Inside a double-acting air cylinder, this piece turns air pressure into thrust and stops the stroke at both ends. Datum: its middle, x = 0, with the rod toward -x.

- Tube bore: 38.1 ±0.02 mm, greased. The piston is the rod's inner bearing.
- Two rubber U-cups, 1-1/8 × 1-1/2 × 3/16 in, one facing each chamber.
- Rod: 11.11 mm, its shoulder seated at x = -5.85. From there a 5/16-24 UNF stem reaches x = 9.6.
- Stops: the floors of two 22 mm pockets in the heads, 52.2 mm apart. The front pocket is 2.7 mm deep, the rear one 2.0 mm.
- Stroke: 25.4 mm, +1.4/-0.
- Air enters through the middle of each pocket, and must start a 441 N load from either stop at 5.5 bar.
- Highest pressure: 17.2 bar, 1,960 N.
- Quantity: 1,500 a year.

The stops fix the length: 52.2 - 26.1 leaves a piston 26.1 mm long, and a stroke near the middle of its band. It is turned from 6061-T6, light to stop, with land, grooves, thread and pilot cut in one chucking so that they share an axis.

The middle land, 37.95 mm across and 3.5 mm long, is the bearing. A 5.4 mm groove on each side holds a cup, and 37 mm flanges keep the cups in without touching the tube.

A 20 mm hub at each end lands in its pocket with 1 mm of room all round. It is bored out to 15 mm. With a closed rim, air at the rear stop would press on only some 190 mm², giving 105 N. So a 2 mm hole crosses each hub and lets air onto the whole face.

An 11.15 mm pilot, 3 mm deep, centres the rod and leaves room for adhesive.

The part in CadQuery (millimetres):

```python
"""Piston. Origin in the middle. Holes across the hollow hubs let air onto the whole face at each end of the stroke."""

import cadquery as cq

INCH = 25.4
STROKE = 1 * INCH
LEAD_IN = 0.5
EDGE_BREAK = 0.3
STEM_D = 5 / 16 * INCH
TUBE_L = 62.5
SPIGOT_L = 7.5
POCKET_DEPTH = 2.0
PISTON_L = TUBE_L - 2 * (SPIGOT_L - POCKET_DEPTH) - STROKE
LAND_D, LAND_L = 37.95, 3.5
FLANGE_D, FLANGE_L = 37.0, 1.6
CUP_GROOVE_D, CUP_GROOVE_L = 9 / 8 * INCH, 5.4  # groove for a 3/16 in U-cup
HUB_D, HUB_BORE, HUB_DEPTH = 20.0, 15.0, 4.2
PILOT_D, PILOT_L = 11.15, 3.0  # centres the piston on the ground rod, with room for adhesive
RELIEF_HOLE_D, RELIEF_HOLE_IN = 2.0, 2.3  # from the hub's face


def section(outline):
    """Half section of a round piece, from (place along the axis, diameter) pairs."""
    return cq.Workplane("XY").polyline([(x, d / 2) for x, d in outline]).close()


def mirrored(outline, about=0.0):
    return [(2 * about - x, d) for x, d in reversed(outline)]


end = PISTON_L / 2
floor = end - HUB_DEPTH
groove_end = LAND_L / 2 + CUP_GROOVE_L
face = groove_end + FLANGE_L
half = [
    (LAND_L / 2, LAND_D),
    (LAND_L / 2, CUP_GROOVE_D),
    (groove_end, CUP_GROOVE_D),
    (groove_end, FLANGE_D),
    (face - LEAD_IN, FLANGE_D),
    (face, FLANGE_D - 2 * LEAD_IN),
    (face, HUB_D),
    (end - EDGE_BREAK, HUB_D),
    (end, HUB_D - 2 * EDGE_BREAK),
    (end, HUB_BORE + 2 * EDGE_BREAK),
    (end - EDGE_BREAK, HUB_BORE),
    (floor, HUB_BORE),
]
rod_seat = [
    (floor, STEM_D + 2 * EDGE_BREAK),
    (floor - EDGE_BREAK, STEM_D),
    (PILOT_L + EDGE_BREAK - floor, STEM_D),
    (PILOT_L - floor, STEM_D + 2 * EDGE_BREAK),
    (PILOT_L - floor, PILOT_D),
    (EDGE_BREAK - floor, PILOT_D),
    (-floor, PILOT_D + 2 * EDGE_BREAK),
]
relief_holes = (
    cq.Workplane("XY")
    .rarray(PISTON_L - 2 * RELIEF_HOLE_IN, 1, 2, 1)
    .circle(RELIEF_HOLE_D / 2)
    .extrude(HUB_D, both=True)
)
piston = (
    section(half + rod_seat + mirrored(half))
    .revolve(360, (0, 0, 0), (1, 0, 0))
    .cut(relief_holes)
)

result = piston
```
